A crank turns beside the leg of a robot arm, and this stub, fixed in the leg, carries one of its bearings. From the arm's middle plane, the bearing (90 x 160 x 30 mm) lies from 46 to 76 mm. The leg has a 100 mm bore from 84 to 154, then a recess 140 across, in which a reducer's spigot begins at 165. The bearing's outer ring is tight in the crank. The crank is located elsewhere, so the inner ring must be able to shift 1.5 mm outward, yet not creep round. At the drive's peak the bearing passes about 70 kN across the stub. The motion is slow swinging, through 140° at most. 400 a year.

The load is short and heavy, so what matters is the fit and hardness of the seats. I turn it from tempered 42CrMo4 tube in two chuckings, grind the seats and blacken it.

The body is 100.08 mm, a press fit over the whole 70 mm of the leg. A 120 mm collar, 10 thick, stops it against the recess's floor and ends at 164, 1 short of the spigot. The bearing's seat is 90.01 mm: tight enough that the ring doesn't creep, light enough to let it slide. The seat runs to 77.5, which gives the 1.5 of float.

A 64 mm bore runs right through, so tube serves and little metal is cut. At the step, 70 kN acts 16.5 mm out. That is 1.2 kN m on a section of 53,000 mm³, or 22 MPa.

The part in FreeCAD (millimetres):

```python
"""Crank journal."""

import FreeCAD as App
import Part
from FreeCAD import Vector

PRESS = 0.08
SEAT = 0.02
FLOAT = 1.5  # end play of a bearing ring that slides in its seat
EDGE = 0.8

# steps (d, up to z)
start = 46
outside = [(90 + SEAT / 2, 76 + FLOAT), (100 + PRESS, 154), (120, 164)]  # j6: the ring doesn't creep, and shifts along under 2 kN
inside = [(64, 164)]

# The half section (radius, z), with its edges chamfered
corners = []
low = start
for d, high in outside:
    corners += [(d / 2 - EDGE, low), (d / 2, low + EDGE), (d / 2, high)]
    low = high
d, high = outside[-1]
corners[-1:] = [(d / 2, high - EDGE), (d / 2 - EDGE, high)]

d, high = inside[0]
corners += [
    (d / 2 + EDGE, high),
    (d / 2, high - EDGE),
    (d / 2, start + EDGE),
    (d / 2 + EDGE, start),
]

points = [Vector(radius, 0, z) for radius, z in corners]
profile = Part.Face(Part.makePolygon(points + points[:1]))

result = profile.revolve(Vector(0, 0, 0), Vector(0, 0, 1), 360)
Part.show(result)
```
